- Box round a pool cleaner's debris basket. All water leaving the basket must pass a fine filter to reach the pump.
- Datum: pool floor under the robot's centre, x rearward, z up, in mm.
- Basket: hangs from above by a flange at z 172, covering x 42 to 136.5, y ±115.5; its body fills x 48 to 133, y ±112.
- Filter cassette against the front side: 194 x 150, 11 deep, drawn out upward; panel 180 x 132.
- Chassis: floor at z 21.5, side walls at y ±125.7, tail wall at x 144 and up to z 140, rounded into the floor at radius 27.5. Floor holes for 3.5 mm screws at x 56 and 104, y ±121.2.
- Tail slots for draining it, as the robot is lifted out nose first: z 62 to 84, y ±6.5 to ±40.5.
- Motor housing's flange ends at x 27.2, z 155 to 163.5.
- A clogged filter puts 0.05 bar outward on the walls.
- 60,000 a year.

The basket's flange can act as the lid, so the well is a box open at the bottom with a deck at z 172. The deck's opening leaves 1 mm round the basket and a wider step in front for the cassette.

From the well, the only way to the pump is through 40 slots in the front wall, each 5.7 x 59 mm, all behind the filter panel. Together they open 135 cm2.

A clogged filter loads each long wall with 0.005 N/mm2 x 231 x 150 mm = 170 N. The 2.5 mm walls would bow and draw the deck from under the flange. Two front ribs therefore lean on the motor housing's flange, two rear ribs on the tail wall, and a lip stiffens the rear rim.

A spout leads to the drain slots, so the well empties when the robot is lifted. ABS is moulded with the core drawn downward, along walls that widen by 0.6 degrees, and two slides form slots, ribs and spout.

The model, in FreeCAD:

```python
"""Filter well. ABS box round the basket, whose flange shuts its deck: the only way on to the pump leads through the fine filter. A spout drains it when the robot is lifted."""

import math
import FreeCAD as App
import Part
from FreeCAD import Vector

DRAFT, BOSS_DRAFT = 0.6, 1  # degrees on moulded walls, and on bosses and stems
SLOPE, BOSS_SLOPE = (math.tan(math.radians(angle)) for angle in (DRAFT, BOSS_DRAFT))
WALL = 2.5
GAP = 0.3  # between mouldings that meet without touching
SIDES = (-1, 1)  # left, right
TAPPING = {2.9: (2.3, 3.2, 6.2), 3.5: (2.8, 3.9, 7.2), 4.2: (3.4, 4.6, 8.6)}
SIDE_Y = 130  # outside of the chassis wall
TUB_WALL = 3.5
FLOOR_Z = (18, 18 + TUB_WALL)
TAIL_X, TAIL_Z, TAIL_R = 148.4, 140, 31
FLAP_Y = 42
WELL_PLAN, WELL_TOP, WELL_SLOTS = (34, 136.5, 115.5), 172, 20  # the filter well's inside at its top: front, rear, half width
SPOUT_Y, SPOUT_Z = FLAP_Y - 1.3, (61.5, 84.5)  # leads from the well to the inner drain slots
WELL_SCREWS = [(x, y) for x in (56, 104) for y in (-121.2, 121.2)]
BOX_X = (-81, 12)
FLANGE_W = 15.2
BASKET_X = (48, 133)
BASKET_Y = 112
BASKET_Z = (28, 205)
BASKET_R = (8, 22)
BASKET_PLAY = 1
HOLDER_Y = 97
HOLDER_D = 11
HOLDER_H = 150.4
FILTER = (180, 132, 9)
SLOT_PITCH = (FILTER[0] - 6) / WELL_SLOTS
WELL_RIB_Y, WELL_RIB_W, WELL_RIB_R, WELL_RIB_PLAY = 4 * SLOT_PITCH, 1.8, 0.5, 0.5  # ribs on the well's long walls, their roots' radius and their play at the motor housing
WELL_LIP_Y, WELL_LIP_H = 90, 2.2  # half length and thickness of the lip along its rear rim


def tapered(*wires):
    return Part.makeLoft(list(wires), True, True)


def frame(x0, x1, y0, y1, z, r=(0, 0)):
    """A rectangle at height z. r: the radius of the corners at x0 and of those at x1."""
    r0, r1 = r
    corners = [(x0 + r0, y0 + r0, r0, 180), (x1 - r1, y0 + r1, r1, 270), (x1 - r1, y1 - r1, r1, 0), (x0 + r0, y1 - r0, r0, 90)]
    edges = []
    for (x, y, radius, angle), (next_x, next_y, next_r, next_angle) in zip(corners, corners[1:] + corners[:1]):
        if radius > 0:
            edges.append(Part.makeCircle(radius, Vector(x, y, z), Vector(0, 0, 1), angle, angle + 90))
        start = Vector(x, y, z) + Vector(*polar(radius, angle + 90), 0)
        end = Vector(next_x, next_y, z) + Vector(*polar(next_r, next_angle), 0)
        edges.append(Part.makeLine(start, end))
    return Part.Wire(edges)


def block(x0, x1, y0, y1, z0, z1):
    """A block of these sizes."""
    return Part.makeBox(x1 - x0, y1 - y0, z1 - z0, Vector(x0, y0, z0))


def boss(x, y):
    """A screw boss on the floor, that narrows upward by the draft."""
    r, length = (TAPPING[3.5][2] + 0.2) / 2, 12.5
    return Part.makeCone(r, r - length * BOSS_SLOPE, length, Vector(x, y, FLOOR_Z[1]))


def pilot(at, size, depth):
    """The cored hole for a thread-forming screw, with its lead-in and its draft."""
    r, less = TAPPING[size][0] / 2 + 0.08, min(depth * 0.014, 0.28)
    lead_in = Part.makeCone(r + 0.35, r, 0.5, at)
    return lead_in.fuse(Part.makeCone(r, r - less, depth - 0.5, at + Vector(0, 0, 0.5)))


def polar(r, degrees):
    return r * math.cos(math.radians(degrees)), r * math.sin(math.radians(degrees))


def tail_wall_x(z):
    return TAIL_X - (TAIL_Z - z) * SLOPE


def tub_body(less, half):
    """The tub's room ahead of its tail wall and above the bend, less inside its outer face."""
    low, high = FLOOR_Z[0] + TAIL_R, 200
    side = [(100, low), (100, high), (tail_wall_x(high) - less, high), (tail_wall_x(low) - less, low), (100, low)]
    return Part.Face(Part.makePolygon([Vector(x, -half, z) for x, z in side])).extrude(Vector(0, 2 * half, 0))


def well_body(more):
    """The room in the filter well, or all within more of it; it widens downward."""
    x0, x1, y = WELL_PLAN
    level = lambda m, z: frame(x0 - m, x1 + m, -y - m, y + m, z, (3 + m, 22 + m))
    return tapered(level(more, WELL_TOP), level(more + (WELL_TOP - FLOOR_Z[1]) * SLOPE, FLOOR_Z[1]))


def well_foot():
    """What the well leaves free for the chassis's rounded tail, which it follows closely."""
    x, z = tail_wall_x(FLOOR_Z[0] + TAIL_R) - TAIL_R, FLOOR_Z[0] + TAIL_R
    tail = Part.makeCylinder(TAIL_R - TUB_WALL - 0.15, 300, Vector(x, -150, z), Vector(0, 1, 0))
    return block(x, 150, -150, 150, 0, z).cut(tail)


def well_slots():
    """Slots toward the pump, all behind the fine filter."""
    step, low = SLOT_PITCH, FLOOR_Z[1] + (HOLDER_H - FILTER[1]) / 2 + 4
    rows = [(low + k * (FILTER[1] - 2) / 2, low + (k + 1) * (FILTER[1] - 2) / 2 - 6) for k in range(2)]
    return [block(-30, WELL_PLAN[0] + 0.5, (k - WELL_SLOTS / 2) * step + 1.5, (k + 1 - WELL_SLOTS / 2) * step - 1.5, *row) for k in range(WELL_SLOTS) for row in rows]


def spout(more, x0, x1):
    """The way from the well to the drains, or all within more of it."""
    return block(x0, x1, -SPOUT_Y - more, SPOUT_Y + more, SPOUT_Z[0] - more, SPOUT_Z[1] + more)


def deck_opening():
    """The deck's opening for basket and filter holder, with its lead-in."""
    x, y = BASKET_X[1] + BASKET_PLAY - (BASKET_Z[1] - WELL_TOP) * SLOPE, BASKET_Y + BASKET_PLAY - (BASKET_Z[1] - WELL_TOP) * SLOPE
    step, corner = WELL_PLAN[0] + HOLDER_D + GAP, BASKET_R[1] + BASKET_PLAY
    basket = lambda more, z: frame(step, x + more, -y - more, y + more, z, (0, corner + more))
    return [tapered(basket(0, WELL_TOP - WALL), basket(0.05, WELL_TOP - 1.5), basket(1, WELL_TOP)), block(WELL_PLAN[0], step + 1, -HOLDER_Y - GAP, HOLDER_Y + GAP, WELL_TOP - WALL, WELL_TOP)]


def section(x, y, half, low, high):
    """A rib's upright rectangle at x."""
    corners = [(y - half, low), (y + half, low), (y + half, high), (y - half, high), (y - half, low)]
    return Part.makePolygon([Vector(x, *corner) for corner in corners])


def well_ribs():
    """They keep the deck under the basket's flange when the fine filter clogs: two lean on the motor housing's flange, two on the tail wall, and a lip stiffens the rear rim."""
    root, tip, foot = WELL_RIB_W / 2, WELL_RIB_W / 2 - 0.15, FLOOR_Z[1] + 2
    (x0, x1), (x2, x3) = (BOX_X[1] + FLANGE_W + WELL_RIB_PLAY, WELL_PLAN[0] - WALL + 0.5), (WELL_PLAN[1] + WALL - 0.5, TAIL_X - 2)
    places = [s * WELL_RIB_Y for s in SIDES]
    front = [tapered(section(x1, y, root, foot, WELL_TOP - 0.5), section(x0, y, tip, foot + 10, WELL_TOP - 1)) for y in places]
    rear = [tapered(section(x2, y, root, SPOUT_Z[1] + 1, WELL_TOP - 1), section(x3, y, tip, SPOUT_Z[1] + 1, WELL_TOP - 1)) for y in places]
    rear.append(tapered(section(x2, 0, WELL_LIP_Y, WELL_TOP - WELL_LIP_H, WELL_TOP), section(x3, 0, WELL_LIP_Y - 0.2, WELL_TOP - WELL_LIP_H + 0.15, WELL_TOP)))
    return front + [rib.common(tub_body(TUB_WALL + 0.15, SIDE_Y)) for rib in rear]


def is_rib_root(edge):
    """Whether this is a long edge where a rib or the lip meets the outside of the well's front or rear wall."""
    if edge.Length <= 20:
        return False
    p = edge.CenterOfMass
    more = WALL + (WELL_TOP - p.z) * SLOPE
    on_wall = min(abs(p.x - WELL_PLAN[0] + more), abs(p.x - WELL_PLAN[1] - more)) < 0.02
    return on_wall and abs(p.y) < WELL_LIP_Y and SPOUT_Z[1] + 2.5 < p.z < WELL_TOP - 1


well = well_body(WALL).multiFuse([boss(x, y) for x, y in WELL_SCREWS])
well = well.fuse(spout(2, WELL_PLAN[1], TAIL_X).common(tub_body(TUB_WALL + 0.15, SIDE_Y))).removeSplitter()
well = well.multiFuse(well_ribs()).removeSplitter()
well = well.makeFillet(WELL_RIB_R, [edge for edge in well.Edges if is_rib_root(edge)])
room = well_body(0).common(block(0, 200, -200, 200, 0, WELL_TOP - WALL))
well = well.cut([room, well_foot(), *(pilot(Vector(x, y, FLOOR_Z[1]), 3.5, 10.5) for x, y in WELL_SCREWS)])
well = well.cut([*deck_opening(), *well_slots(), spout(0, WELL_PLAN[1], TAIL_X)])

result = well.removeSplitter()
Part.show(result)
```
